Two reduction stages of a small gripper drive use the same pinion, so 1,000 are needed a year. It carries a steel gear wheel, 2.5 wide with a 5.5 mm bore, and turns in grease on a fixed 2 mm pin through two bushes, 3.53 outside and 2.5 long, whose 0.5 mm flanges lie at its ends, all in a room 7 mm high. Measured from the carried wheel's outer face, it drives a module 0.4 wheel of 60 teeth at 15.6 mm centres between 3.3 and 5.8, or one of 80 teeth at 19.6 mm between 2.9 and 6.1, which can shift up to 0.2 further from that face, with up to 69 N on the teeth in an impact.

Both centre distances lead to 18 teeth: 2 x 15.6 / 0.4 - 60 and 2 x 19.6 / 0.4 - 80. One pinion therefore serves both stages.

The wheel is pressed on a plain seat of 5.52, against the ends of the teeth, which set its position. The toothed part is 3.3 long and the whole 5.8, so with two bush flanges it takes 6.8 of the 7 mm.

With the stages in the middle of their end play, 2.5 mm of tooth is in mesh on the 60-tooth wheel and 2.9 on the 80-tooth one. Each stage can shift 0.1 either way, and the 80-tooth wheel 0.2 away, which leaves at least 2.3 and 2.6. On the 80-tooth wheel the impact then gives 69 / (2.6 x 0.4 x 0.31) = 214 MPa at the root. Under the teeth 1.35 mm of steel remains round the 3.5 bore.

It is turned from 16MnCr5 bar, hobbed and case-hardened. The case is only 0.12 deep, because a tooth is 0.6 thick and needs a tough core. Seat and bore are ground in one holding, so that the wheel runs true.

Both ends of the bore have a 0.2 chamfer as a lead-in. Each takes a bush 0.03 larger than the bore, and a sharp edge can shave the bush.

The model, in FreeCAD:

```python
"""Stage pinion. Its wheel is pressed on the plain end, against the teeth."""

import math
import FreeCAD as App
import Part
from FreeCAD import Vector

MODULE, BACKLASH, PRESSURE_ANGLE = 0.4, 0.03, 20
PINION_TEETH = 18
WHEEL_FACE = 2.5
PINION_FACE = 3.3
STAGE_L = WHEEL_FACE + PINION_FACE
WHEEL_BORE = 5.5
STAGE_BORE = 3.5
PRESS = 0.02


def polar(radius, angle):
    return Vector(radius * math.cos(math.radians(angle)), radius * math.sin(math.radians(angle)), 0)


def bore(shape, d, depth, z, lead_in=0.0):
    """Bore down from a face at height z."""
    shape = shape.cut(Part.makeCylinder(d / 2, depth, Vector(0, 0, z - depth)))
    if lead_in:
        shape = shape.cut(Part.makeCone(d / 2, d / 2 + lead_in, lead_in, Vector(0, 0, z - lead_in)))
    return shape


def gear(module, teeth):
    """The face of an involute spur gear, with a tooth on +x."""
    pitch_r = module * teeth / 2
    base_r, root_r, tip_r = pitch_r * math.cos(math.radians(PRESSURE_ANGLE)), pitch_r - 1.25 * module, pitch_r + module
    start_r = max(base_r, root_r)

    def involute(r):
        angle = math.acos(min(base_r / r, 1))
        return math.tan(angle) - angle

    def flank(r, middle, side):
        half = (math.pi * module / 2 - BACKLASH) / (2 * pitch_r) + involute(pitch_r) - involute(r)
        return polar(r, middle + side * math.degrees(half))

    edges = []
    for k in range(teeth):
        here, after = 360 * k / teeth, 360 * (k + 1) / teeth
        middle_r = (pitch_r + tip_r + start_r) / 3
        if root_r < start_r:
            edges.append(Part.LineSegment(flank(root_r, here, -1), flank(start_r, here, -1)).toShape())
        edges.append(Part.Arc(*[flank(r, here, -1) for r in (start_r, middle_r, tip_r)]).toShape())
        edges.append(Part.LineSegment(flank(tip_r, here, -1), flank(tip_r, here, 1)).toShape())
        edges.append(Part.Arc(*[flank(r, here, 1) for r in (tip_r, middle_r, start_r)]).toShape())
        if root_r < start_r:
            edges.append(Part.LineSegment(flank(start_r, here, 1), flank(root_r, here, 1)).toShape())
        edges.append(Part.LineSegment(flank(root_r, here, 1), flank(root_r, after, -1)).toShape())
    return Part.Face(Part.Wire(edges))


pinion = Part.makeCylinder((WHEEL_BORE + PRESS) / 2, WHEEL_FACE)
pinion = pinion.makeChamfer(0.2, [e for e in pinion.Edges if e.CenterOfMass.z < 0.01])
teeth = gear(MODULE, PINION_TEETH).translated(Vector(0, 0, WHEEL_FACE)).extrude(Vector(0, 0, PINION_FACE))
pinion = pinion.fuse(teeth).removeSplitter()
pinion = bore(pinion, STAGE_BORE, STAGE_L, STAGE_L, 0.2)
pinion = pinion.cut(Part.makeCone(STAGE_BORE / 2 + 0.2, STAGE_BORE / 2, 0.2))  # the plain end takes a bush too

result = pinion
Part.show(result)
```
